Worm wheel for the first stage of a hand-cranked tilt drive, 300 a year.

- Ratio 10:1. The mating worm is hardened steel, two-start, right-handed, normal module 1.5, with 16 mm pitch diameter. Its axis crosses at 90°, 23.27 mm from the wheel's.
- Datum: the plane of the worm's axis. The wheel sits on a vertical 13.98 mm steel shaft, against a shoulder 6 mm above the datum.
- A thrust bearing's 12 × 26 mm washer bears upwards on the wheel's lower end, 18 mm below the datum; allow 1.8 kN.
- Room: a 36 mm bore, through which shaft and wheel go in together from below.
- Torque: at most 60 N on a 48 mm crank, so 60 × 0.048 × 10 = 29 N m before friction.
- Slow hand speed, in fluid grease. Backlash about 0.1 mm.

Two worm starts and a 10:1 ratio call for 20 teeth. The wheel slides on a hardened steel worm, so I chose aluminium bronze. It is turned from bar and its teeth are milled with a ball cutter, which leaves round roots.

The rim is 12 mm wide and throated to wrap around the worm, so contact runs along a line instead of at a point. Its outside diameter is 34.4 mm, which passes the 36 mm bore with 0.8 mm a side.

Below the teeth a 22 mm hub runs down 12 mm to the bearing washer, so the wheel also carries the shaft's thrust up to the shoulder. A 5 mm cross pin through the hub drives the shaft and keeps clear of the teeth. The pin is 20 mm long, so it reaches 3 mm into each hub wall. At 29 N m each wall takes 29 / 0.017 = 1.7 kN, or about 114 MPa over 5 × 3 mm.

The part in CadQuery (millimetres):

```python
"""First gear."""

import cadquery as cq
from math import acos, asin, atan2, cos, degrees, hypot, pi, radians, sin, sqrt, tan


class Drive:
    """A right-handed worm and its throated wheel, 20 degree pressure angle."""

    def __init__(self, module, teeth, starts, worm_d, face, backlash):
        self.module = module
        self.teeth = teeth
        self.starts = starts
        self.worm_d = worm_d
        self.face = face
        self.backlash = backlash

    @property
    def helix(self): return degrees(asin(self.starts * self.module / self.worm_d))
    @property
    def pitch(self): return pi * self.module / cos(radians(self.helix))
    @property
    def lead(self): return self.starts * self.pitch
    @property
    def wheel_d(self): return self.teeth * self.pitch / pi
    @property
    def centres(self): return (self.wheel_d + self.worm_d) / 2
    @property
    def worm_tip(self): return self.worm_d + 2 * self.module
    @property
    def wheel_tip(self): return self.wheel_d + 2 * self.module
    @property
    def wheel_outside(self): return self.wheel_tip + 0.6 * self.module

    def gap(self, d):
        """Width of the worm's groove at diameter d."""
        return self.pitch / 2 + (d - self.worm_d) * tan(radians(20))


FIRST = Drive(1.5, 20, 2, 16, 12, 0.1)
SHAFT_D = 14
PINION_HUB = 12


def polar(r, angle):
    return r * cos(radians(angle)), r * sin(radians(angle))


PIN_Z = -FIRST.face / 2 - PINION_HUB / 2


def flank(drive, z, way):
    """One side of a tooth gap in the plane z, from root to tip: what the worm's thread sweeps as the wheel rolls along it."""
    pitch_r, crest = drive.wheel_d / 2, sqrt((drive.worm_tip / 2 + 0.1) ** 2 - z**2)
    thread = []
    for k in range(1000):
        x = crest * (1 - k / 1200)
        half_width = (drive.pitch + drive.backlash - drive.gap(2 * hypot(x, z))) / 2
        thread.append((drive.centres - x, half_width + way * drive.lead * atan2(z, x) / (2 * pi)))
    swept = lambda r: max(y / pitch_r + abs(acos(x / r) - sqrt(r**2 - x**2) / pitch_r) for x, y in thread if x <= r)
    root, top = drive.centres - crest, drive.wheel_outside / 2 + 0.1
    return [cq.Vector(*polar(r, way * degrees(swept(r))), z) for r in (root + (top - root) * (k / 6) ** 1.5 for k in range(7))]


def tooth_gaps(drive):
    """The round-bottomed tooth gaps of a worm wheel; a tooth stands on +x in the middle of the face."""
    sections = []
    for z in (k * (drive.face + 0.4) / 6 for k in range(-3, 4)):
        left, right = flank(drive, z, 1), flank(drive, z, -1)[::-1]
        foot = (left[0] + right[-1]) * 0.5
        root = foot - cq.Vector(foot.x, foot.y, 0).normalized() * (drive.module / 4)
        beyond = cq.Vector(drive.wheel_outside / 2 + 1, 0, z)
        sides = [cq.Edge.makeSpline(points, parameters=list(range(7))) for points in (left, right)]
        sections.append(cq.Wire.assembleEdges([
            sides[0],
            cq.Edge.makeLine(left[-1], beyond),
            cq.Edge.makeLine(beyond, right[0]),
            sides[1],
            cq.Edge.makeThreePointArc(right[-1], root, left[0]),
        ]))
    gap = cq.Solid.makeLoft(sections)
    axis = cq.Vector(0, 0, 0), cq.Vector(0, 0, 1)
    return cq.Workplane("XY").newObject([gap.rotate(*axis, (k + 0.5) * 360 / drive.teeth) for k in range(drive.teeth)])


PINION_END = -FIRST.face / 2 - PINION_HUB

hub = (
    cq.Workplane("XY", origin=(0, 0, PINION_END))
    .circle(22 / 2)
    .extrude(PINION_HUB)
    .faces("<Z")
    .edges()
    .chamfer(0.5)
)

gear = (
    cq.Workplane("XY", origin=(0, 0, -FIRST.face / 2))
    .circle(FIRST.wheel_outside / 2)
    .extrude(FIRST.face)
    .union(hub)
    .faces(">Z")
    .workplane(origin=(0, 0, 0))
    .hole(SHAFT_D)
    .edges(cq.selectors.RadiusNthSelector(0))
    .chamfer(0.5)
)

throat = (
    cq.Workplane("XZ")
    .moveTo(FIRST.centres, 0)
    .circle(FIRST.worm_d / 2 - FIRST.module)
    .revolve(360, (0, 0, 0), (0, 1, 0))
)

pin = cq.Workplane("XZ", origin=(0, 0, PIN_Z)).circle(5 / 2).extrude(12, both=True)

result = gear.cut(throat).cut(tooth_gaps(FIRST)).cut(pin)
```
